A waiter robot's one-piece head has a window for its lit eyes. This part fills the window, holds the lights and joins the head to the neck. Datum: the neck's axis, at the height of the window's middle.

- Window: 58 mm high, 138 wide at the top and 120 at the bottom, in a curved face with a 3 mm wall, about 109 mm forward. The part is bonded in.
- A 2 mm visor, taped on, closes it flush.
- Light board: 114 x 38 mm, its middle at height 5, its back 70 mm forward; 3.2 mm holes at x = ±49, height -5. Plugs on its back at x = -39, 26 and 39, height -6.
- Neck: 25 mm square tube, top at 20 mm plus a 1.5 mm bush. M4 threads in its front wall at heights -14 and 8.
- Neck screws and the board's plugs are reached only through the window.
- Sideways push on the head: 100 N, at height 52.
- 100 a year.

Frame, lamp carrier and neck mount in one piece would need a costly mould, so at 100 a year it is sintered from PA12. The powder supports the undercuts.

The front follows the window with 0.2 mm of play. Inside a 1.5 mm bezel, a 2 mm ledge takes the visor's tape. The back wall, 2 mm thick, lies 60 mm forward and carries two 8 mm posts for the board's inserts.

Behind it, two upright ribs and a floor that widens to 80 mm, all 5 mm thick, lead to the neck. They end in a saddle 53 mm high, with 0.3 mm of play on each side of the tube. Its cheeks grip the tube from height -26 to 20. About the middle of that grip, at -3, the push turns the head with 100 x 0.055 = 5.5 N m, which the cheeks pass on, not the two screws alone. A ledge rests on the bush and bears the weight.

A 22 x 34 mm opening in the back wall lets the screwdriver through, and two of 25 x 34 mm pass the plugs. All are used before the board goes in.

The model, in CadQuery:

```python
"""Eye box. Bonded into the head's window. It frames the visor and carries the eye board. Two ribs lead to a saddle, whose ledge rests on the neck tube.
Screws and leads pass its back wall, and are reached from the front before the eye board goes in.
z is the height above the floor, with the window's middle at 1348; the face looks toward -y."""

import math
import cadquery as cq

SIDES = (1, -1)  # its left, its right
CLEAR = {3: 3.4, 4: 4.5, 5: 5.5, 6: 6.6, 8: 9}
INSERT_L = {3: 4, 4: 6, 6: 8}
BOND = 0.1
PRINT_WALL = 2
HEAD = ((1230, -6, 6, -69, -59, 2), (1235, -24, 24, -82, -43, 2), (1255, -46, 46, -95, -8, 2), (1290, -68, 68, -104, 55, 2.1), (1325, -87, 87, -108, 90, 2.2),
        (1365, -100, 100, -110, 106, 2.2), (1405, -102, 102, -107, 110, 2.2), (1445, -91, 91, -91, 97, 2.1), (1478, -63, 63, -61, 69, 2), (1495, -32, 32, -29, 36, 2), (1500, -6, 6, -3, 9, 2))
TUBE = 25
CABLE_BUSH_LIP = 1.5
NECK_TUBE_TOP = 1368
NECK_SCREWS = (1334, 1356)
VISOR_Z = 1348
VISOR_H = 58
VISOR_TOP = 138
VISOR_BOTTOM = 120
VISOR_T = 2
BEZEL, VISOR_LEDGE, EYE_BOX_Y, BOX_PLAY = 1.7, 2, -60, 0.2
STEM_RIB, STEM_FOOT, SADDLE_PLAY, SADDLE_BACK, SADDLE_LEDGE = 5, 80, 0.3, 8, 3.5
SCREW_WINDOW, PLUG_WINDOW, PLUG_WINDOW_X = (22, 34, 3), (25, 34, 3), 31  # in the back of the eye box
EYE_BOARD_Y = -70
EYE_BOARD_Z = 1353
EYE_BOARD_HOLES = ((49, -10), (-49, -10))


def eased(rows, count):
    """Rows at even steps, on curves that pass through the given ones and never overshoot them."""
    steps = [math.hypot(b[0] - a[0], b[1] - a[1]) for a, b in zip(rows, rows[1:])]
    rates = [[(v - u) / h for u, v in zip(a, b)] for a, b, h in zip(rows, rows[1:], steps)]
    slopes = [rates[0], *([2 * p * q / (p + q) if p * q > 0 else 0 for p, q in zip(a, b)] for a, b in zip(rates, rates[1:])), rates[-1]]
    out = []
    for i in range(count):
        s, k = i * sum(steps) / (count - 1), 0
        while k < len(steps) - 1 and s > steps[k]:
            s, k = s - steps[k], k + 1
        t, h = s / steps[k], steps[k]
        out.append([(1 + 2 * t) * (1 - t) ** 2 * a + t * (1 - t) ** 2 * h * p + t * t * (3 - 2 * t) * b + t * t * (t - 1) * h * q for a, b, p, q in zip(rows[k], rows[k + 1], slopes[k], slopes[k + 1])])
    return out


def full(angle, n):
    """A point of the unit superellipse."""
    c, s = math.cos(angle), math.sin(angle)
    r = (abs(c) ** n + abs(s) ** n) ** (-1 / n)
    return r * c, r * s


def sunk(grid, inset):
    """A net of points, moved square to its surface; the end rows stay flat."""
    moved = []
    for i, line in enumerate(grid):
        below, above = grid[max(i - 1, 0)], grid[min(i + 1, len(grid) - 1)]
        moved.append([p - (line[(k + 1) % len(line)] - line[k - 1]).cross(above[k] - below[k]).normalized() * inset for k, p in enumerate(line)])
    for end in (0, -1):
        level = sum(p.z for p in moved[end]) / len(moved[end])
        moved[end] = [cq.Vector(p.x, p.y, level) for p in moved[end]]
    return moved


def head_skin(inset=0):
    """A closed body along z."""
    grid = [[cq.Vector((x0 + x1 + (x1 - x0) * u) / 2, (y0 + y1 + (y1 - y0) * v) / 2, z) for u, v in (full(math.pi * (k + 2) / 12, n) for k in range(24))] for z, x0, x1, y0, y1, n in eased(HEAD, 24)]
    wires = [cq.Wire.assembleEdges([cq.Edge.makeSpline(line, periodic=True, parameters=list(range(len(line) + 1)))]) for line in sunk(grid, inset)]
    return cq.Workplane(obj=cq.Solid.makeLoft(wires))


def block(xs, ys, zs):
    return cq.Workplane(origin=(xs[0], ys[0], zs[0])).box(xs[1] - xs[0], ys[1] - ys[0], zs[1] - zs[0], centered=False)


def window(size, x, z):
    """A prism along y on a rounded rectangle."""
    return cq.Workplane("XZ", origin=(x, 0, z)).rect(size[0], size[1]).extrude(-EYE_BOARD_Y).edges("|Y").fillet(size[2])


def visor_outline(grow=0):
    top, bottom, half = VISOR_TOP / 2 + grow, VISOR_BOTTOM / 2 + grow, VISOR_H / 2 + grow
    return (
        cq.Sketch()
        .polygon([(-bottom, -half), (bottom, -half), (top, half), (-top, half), (-bottom, -half)])
        .vertices(">Y").fillet(10 + grow)
        .reset()
        .vertices("<Y").fillet(20 + grow)
        .reset()
    )


def forward(outline, y):
    return cq.Workplane("XZ", origin=(0, y, VISOR_Z)).placeSketch(outline).extrude(130 + y)


floor, top, back = VISOR_Z - VISOR_H / 2 + 3, VISOR_Z + VISOR_H / 2 - 2, EYE_BOX_Y - 1
cheek, face, ledge = TUBE / 2 + SADDLE_PLAY, -TUBE / 2, TUBE / 2 - SADDLE_LEDGE
half, middle = cheek + STEM_RIB, sum(NECK_SCREWS) / 2

box = (
    forward(visor_outline(-BOX_PLAY), EYE_BOX_Y)
    .intersect(head_skin())
    .cut(forward(visor_outline(-BEZEL), EYE_BOX_Y).cut(head_skin(VISOR_T + BOND)))
    .cut(forward(visor_outline(-BEZEL - VISOR_LEDGE), EYE_BOX_Y - PRINT_WALL))
    .cut(window(SCREW_WINDOW, 0, middle))
)
for s in SIDES:
    box = box.cut(window(PLUG_WINDOW, s * PLUG_WINDOW_X, middle))

seats = cq.Workplane("XZ", origin=(0, EYE_BOX_Y, EYE_BOARD_Z)).pushPoints(EYE_BOARD_HOLES).circle(8 / 2).extrude(EYE_BOX_Y - EYE_BOARD_Y)
foot = (
    cq.Workplane("XY", origin=(0, 0, floor))
    .polyline([(-STEM_FOOT / 2, back), (STEM_FOOT / 2, back), (half, face), (-half, face)])
    .close()
    .extrude(STEM_RIB)
)
box = box.union(seats).union(foot).union(block((-half, half), (face - STEM_RIB, SADDLE_BACK), (floor, top)))
for x in (-half, cheek):
    box = box.union(block((x, x + STEM_RIB), (back, face), (floor, top)))

box = (
    box.cut(block((-cheek, cheek), (face, TUBE), (floor, NECK_TUBE_TOP + CABLE_BUSH_LIP)))
    .cut(block((-ledge, ledge), (-ledge, TUBE), (floor, top)))
    .edges(cq.selectors.BoxSelector((-cheek - 0.01, face - 0.01, floor - 0.01), (cheek + 0.01, SADDLE_BACK, floor + 0.01)))
    .chamfer(1)
)

inserts = cq.Workplane("XZ", origin=(0, EYE_BOARD_Y, EYE_BOARD_Z)).pushPoints(EYE_BOARD_HOLES).circle((3 + 1) / 2).extrude(-INSERT_L[3] - 3)
screws = cq.Workplane("XZ", origin=(0, face, 0)).pushPoints([(0, z) for z in NECK_SCREWS]).circle(CLEAR[4] / 2).extrude(STEM_RIB)

result = box.cut(inserts).cut(screws)
```
